- Carries a drone's autopilot on four rubber mounts, away from motor vibration.
- Autopilot: 54 x 39 x 17 mm, 42 g, stuck on with foam tape in the middle.
- Mounts: 10 mm across, with M3 threads at the corners of a 92 x 34 mm rectangle. Button-head screws, 5.7 mm across, come from above.
- The tray must not sag or ring, since the autopilot senses motion.
- Launch and landing: up to 86 m/s², or 3.6 N from the autopilot.
- Room: 130 mm across the body at this height.
- Dry bay, -30 to 40 °C.
- Needed: 200 a year.

A flat plate is enough, so I rout it from 2 mm phenolic laminate: no tool, no bending and no conductive surface under the electronics.

The plate is 102 x 46 mm. The holes then lie 5 and 6 mm from the edges, and the screw heads, with a radius of 2.8 mm, bear fully. The holes are 3.4 mm, which lets the rubber mounts stand without side strain.

Stiffness decides the thickness. With 3.6 N in the middle of a 92 mm span, and about 7 GPa for the laminate, the plate bends by roughly 0.3 mm. Whether it rings on its mounts is to be tested.

The corners have a 5 mm radius. Two 14 mm holes lie beside the autopilot, 37 mm from the middle.

The part in CadQuery (millimetres):

```python
"""Autopilot tray."""

import cadquery as cq

PILOT_TRAY = (102, 46)
PILOT_POSTS = (92, 34)

tray = (
    cq.Workplane("XY")
    .box(*PILOT_TRAY, 2, centered=(True, True, False))
    .edges("|Z")
    .fillet(5)
    .faces(">Z")
    .workplane(origin=(0, 0, 2))
    .rarray(*PILOT_POSTS, 2, 2)
    .hole(3.4)
    .pushPoints([(37, 0), (-37, 0)])
    .hole(14)
)

result = tray
```
